- Carries the battery under the chassis plate of an indoor driving robot; 50 a year.
- Datum: floor and vehicle centre, y forward, mm.
- Battery: 189 wide, 320 long, 96 high, 8 kg, centred. It drops in from above; its strap has 4.5 holes at (0, ±180).
- Chassis plate: underside at height 156, with 6.6 holes at x ±116, y ±110 and ±340.
- Two sonars bolt to the outer flanks at y 380: M4 threads at heights 70 and 120, lead at 95.
- Cover screws at (±76, ±391), above the part, are driven from below.
- Caster wheels sweep a radius of 102 about (±205, ±310), which leaves 206 between them.
- Nothing may hang below height 45. Door sills give jolts of 3 g.

The battery needs a floor, two flanks and a flange each side, so one sheet bent to a hat section does it all. I take 3 mm S235, laser-cut and powder-coated.

The inside is 190 wide, 0.5 clear of the battery each side; the outside is 196, which leaves 5 to each caster's sweep. The floor's underside is at 50, and the battery's top at 149 stays below the plate.

At 3 g the battery presses with 235 N. Over a 190 span that is 5.6 Nm, and a strip 320 wide has a section modulus of 480 mm³: 12 MPa.

The tub is 790 long, so that its flanks reach the sonars. Notches 14 wide in the floor's ends let a driver up to the cover screws. The strap's screws are countersunk, so nothing hangs below the floor. The flanks have no opening but the holes for the sonars' screws and leads, because the casters beside them can throw dirt in.

The model, in FreeCAD:

```python
"""Battery tub."""

import FreeCAD as App
import Part
from FreeCAD import Vector

CLEARANCE = 50
END_COVER_BLOCKS = (-76, 76)
PLATE_Z = (156, 160)
TUB_X, TUB_Y, TUB_FLANGE, TUB_T, TUB_SCREW_X, TUB_SCREW_Y = 98, 395, 127, 3, 116, (-340, -110, 110, 340)
BATTERY = (189, 320, 96)
CLEAR = {2.5: 2.9, 3: 3.4, 4: 4.5, 5: 5.5, 6: 6.6, 8: 9, 10: 11, 12: 13}


def bore(d, z0, z1, at):
    return [Part.makeCylinder(d / 2, z1 - z0, Vector(x, y, z0)) for x, y in at]


def cross_bore(d, x0, x1, at):
    return [Part.makeCylinder(d / 2, x1 - x0, Vector(x0, y, z), Vector(1, 0, 0)) for y, z in at]


def countersunk(m, face, end, at):
    """A clearance hole for an ISO 10642 screw, from face to end."""
    heads = [Part.makeCone(1.12 * m, m / 2, 0.62 * m, Vector(x, y, face)) for x, y in at]
    return bore(CLEAR[m], face, end, at) + heads


def slab(w, h, r, z0, z1, at):
    slabs = []
    for x, y in at:
        box = Part.makeBox(w, h, z1 - z0, Vector(x - w / 2, y - h / 2, z0))
        upright = [e for e in box.Edges if e.BoundBox.ZLength > (z1 - z0) / 2]
        slabs.append(box.makeFillet(r, upright))
    return slabs


def bend(sheet, radius, places):
    """Round the lengthwise edges at (x, z) and at (-x, z)."""
    edges = []
    for e in sheet.Edges:
        c = e.CenterOfMass
        if abs(c.y) < 0.01 and any(abs(abs(c.x) - x) < 0.01 and abs(c.z - z) < 0.01 for x, z in places):
            edges.append(e)
    return sheet.makeFillet(radius, edges)


def both_ends(points):
    """Points and their twins half a turn round."""
    return [*points, *[(-x, -y) for x, y in points]]


def both_sides(points):
    return [*points, *[(-x, y) for x, y in points]]


TUB_SCREWS = both_sides([(TUB_SCREW_X, y) for y in TUB_SCREW_Y])
BATTERY_SCREWS = both_ends([(0, BATTERY[1] / 2 + 20)])
CORNER_SONAR_AT = (380, CLEARANCE + 12)

top = PLATE_Z[0] - TUB_T
inner_x, floor = TUB_X - TUB_T, CLEARANCE + TUB_T
section = [
    (-TUB_FLANGE, top), (-TUB_X, top), (-TUB_X, CLEARANCE),
    (TUB_X, CLEARANCE), (TUB_X, top), (TUB_FLANGE, top),
    (TUB_FLANGE, PLATE_Z[0]), (inner_x, PLATE_Z[0]), (inner_x, floor),
    (-inner_x, floor), (-inner_x, PLATE_Z[0]), (-TUB_FLANGE, PLATE_Z[0]),
]
points = [Vector(x, -TUB_Y, z) for x, z in section]
tub = Part.Face(Part.makePolygon(points + points[:1])).extrude(Vector(0, 2 * TUB_Y, 0))
tub = bend(tub, 3 + TUB_T, [(inner_x, PLATE_Z[0]), (TUB_X, CLEARANCE)])
tub = bend(tub, 3, [(TUB_X, top), (inner_x, floor)])

cuts = bore(CLEAR[6], top, PLATE_Z[0], TUB_SCREWS)
cuts += countersunk(4, CLEARANCE, floor, BATTERY_SCREWS)
cuts += slab(14, 24, 4, CLEARANCE, floor, both_ends([(x, TUB_Y) for x in END_COVER_BLOCKS]))  # a driver reaches the end covers' screws here
cuts += cross_bore(CLEAR[4], -TUB_X, TUB_X, [(CORNER_SONAR_AT[0], CORNER_SONAR_AT[1] + z) for z in (8, 58)])
cuts += cross_bore(8, -TUB_X, TUB_X, [(CORNER_SONAR_AT[0], CORNER_SONAR_AT[1] + 33)])

result = tub.cut(cuts)
Part.show(result)
```
